We need 200 worms a year for the two axes of a camera head. Each must hold its axis with the power off.

The mating wheel is a bought bronze one: module 1, 50 teeth, throated for a right-hand single-start worm of 14 mm pitch diameter, face 10 wide. Take x along the worm, zero at the wheel's axis. Two 698 bearings (8 × 19 × 6) lie at −25 to −19 and 19 to 25. They go into one line of 19 mm bores from the +x end. A coupling hub with a 5 mm bore and an M3 set screw sits at 25.3 to 30.5, and a stepper drives it.

The wheel's torque peaks at 9 N m and the worm turns at up to 500 rpm, in grease.

Holding without power settles the thread. One start on 14 mm gives a lead angle of asin(1/14) = 4.1°, below the friction angle of about 5.7° for greased steel on bronze at 0.1.

I make worm and shaft in one piece of 42CrMo4, so the thread runs true to its bearings. Thread, journals and stub are turned in one chucking. The meshing turns are then induction hardened, the journals and stub ground and the flanks polished, which spares the bronze.

The thread is 22 mm long and 16 mm over its tips, so it passes the 19 mm bores. Its ends are bevelled. Necks of 11 mm give the bearings shoulders against the thrust of 9/0.025 = 360 N. The journals are 8.01 mm, a light press fit.

The stub is 4.98 mm with a flat for the set screw. It carries about 9/(50 × 0.42) = 0.43 N m.

The model, in CadQuery:

```python
"""Worm. Single start, right hand, self-locking; a flatted stub takes the coupling, so the stepper's shaft bears torque alone.

The brief's x is z here, with the same zero at the wheel's axis.
"""

import math
import cadquery as cq

BEARING = {"6004": (20, 42, 12), "6804": (20, 32, 7), "698": (8, 19, 6), "32004": (20, 42, 15)}
TIGHT = 0.01
MODULE = 1
WORM_D = 14
LEAD_ANGLE = math.degrees(math.asin(MODULE / WORM_D))
WORM_LEAD = math.pi * MODULE / math.cos(math.radians(LEAD_ANGLE))
WORM_HALF = 11
FAR_BEARING_X = -25
NEAR_BEARING_X = 19
STEPPER_X = 41.5
WORM_NECK = 11
WORM_BEVEL = 1.5
WORM_JOURNAL = BEARING["698"][0] + TIGHT
STEPPER_PILOT_L = 2
STUB_D, STUB_FLAT = 4.98, 2  # the flatted ends of worm and stepper shaft
COUPLING_L = 14.2
COUPLING_HUB = 5.2

FLANK = math.tan(math.radians(20))
WORM_ROOT = WORM_D - 2.5 * MODULE
WORM_GROOVE = WORM_LEAD / 2 - 2.5 * MODULE * FLANK  # its width at the root
FAR_SEAT_X, STUB_X = (x + BEARING["698"][2] for x in (FAR_BEARING_X, NEAR_BEARING_X))
PILOT_X = STEPPER_X - STEPPER_PILOT_L
COUPLING_X = PILOT_X - COUPLING_L
WORM_END = COUPLING_X + COUPLING_HUB


def worm_blank():
    """The thread's ends are bevelled; the other outer corners have lead-in chamfers."""
    journal, neck, stub = WORM_JOURNAL / 2, WORM_NECK / 2, STUB_D / 2
    tip, edge = WORM_D / 2 + MODULE, 0.4
    return (
        cq.Workplane("XZ")
        .polyline([
            (0, FAR_BEARING_X),
            (journal - edge, FAR_BEARING_X),
            (journal, FAR_BEARING_X + edge),
            (journal, FAR_SEAT_X),
            (neck - edge, FAR_SEAT_X),
            (neck, FAR_SEAT_X + edge),
            (neck, -WORM_HALF),
            (tip - WORM_BEVEL, -WORM_HALF),
            (tip, -WORM_HALF + WORM_BEVEL),
            (tip, WORM_HALF - WORM_BEVEL),
            (tip - WORM_BEVEL, WORM_HALF),
            (neck, WORM_HALF),
            (neck, NEAR_BEARING_X - edge),
            (neck - edge, NEAR_BEARING_X),
            (journal, NEAR_BEARING_X),
            (journal, STUB_X - edge),
            (journal - edge, STUB_X),
            (stub, STUB_X),
            (stub, WORM_END - edge),
            (stub - edge, WORM_END),
            (0, WORM_END),
        ])
        .close()
        .revolve(360, (0, 0, 0), (0, 1, 0))
    )


root, depth = WORM_ROOT / 2, 2.5 * MODULE
mouth = WORM_GROOVE / 2 + depth * FLANK
groove = (
    cq.Workplane("XZ")
    .polyline([(root, -WORM_GROOVE / 2), (root + depth, -mouth), (root + depth, mouth), (root, WORM_GROOVE / 2)])
    .close()
    .sweep(cq.Wire.makeHelix(WORM_LEAD, WORM_LEAD, root), isFrenet=True)
)

worm = worm_blank()
for k in range(-4, 4):
    worm = worm.cut(groove.translate((0, 0, k * WORM_LEAD)))

flat = (
    cq.Workplane("XY")
    .box(6, 3 - STUB_FLAT, WORM_END - COUPLING_X - 0.5, centered=False)
    .translate((-3, STUB_FLAT, COUPLING_X + 0.5))
)

result = worm.cut(flat)
```
